Design the pad that a robot's charging dock touches. Two sit under each robot, so 4,000 are needed a year.

Take the middle of the pad as datum, x across the robot and y along it.
- A sprung dock pin rises against the pad. Parking error moves it by up to 10 mm in x and 5 mm in y, and it may slide while the robot settles.
- The pad lies on a flat plastic carrier whose underside is 23.5 mm above the floor. The pin makes contact between 17 and 24 mm.
- The carrier has places for two M3 screws at x = ±8, y = 0. They also carry the current to the wire.
- The other pad's middle is 28 mm away in y.
- It carries 3.2 A at 32 V, near wet floors.
- Nothing may stand proud of the face and catch the pin.

The pin's error sets the size. Its contact point wanders over 20 × 10 mm, so a pad of 30 × 16 mm leaves 5 mm at the ends and 3 mm at the sides. Two such pads, 28 mm apart, keep 12 mm between them.

Brass conducts well and cuts cleanly. The blank is laser-cut from 3 mm sheet with 4 mm corners, tumbled to take off the burrs, and nickel-plated against wear and tarnish. The face then lies 20.5 mm above the floor, inside the pin's range.

The thickness also has to sink the screw heads. Each hole is 3.4 mm with a 90 degree countersink 6.8 mm across. That is 1.7 mm deep and leaves 1.3 mm of straight hole under it. The heads finish level with the face, so a pin that lands 8 mm off slides over them.

CAD program (CadQuery, mm):

```python
"""Charging contact. The face that the dock touches is at z = 0, and looks along +z."""

import cadquery as cq

SIDES = (1, -1)
CONTACT = (30, 16, 3)
CONTACT_SCREW_X = 8


def both(*points):
    """Points and their mirror images across the centre line."""
    return [(s * p[0], *p[1:]) for p in points for s in SIDES]


CLEAR = {3: 3.4, 4: 4.5, 5: 5.5, 6: 6.6}
COUNTERSINK_D = 6.8

contact = (
    cq.Workplane("XY")
    .rect(*CONTACT[:2])
    .extrude(-CONTACT[2])
    .edges("|Z")
    .fillet(4)
    .faces(">Z")
    .workplane(origin=(0, 0, 0))
    .pushPoints(both((CONTACT_SCREW_X, 0)))
    .cskHole(CLEAR[3], COUNTERSINK_D, 90)
)

result = contact
```
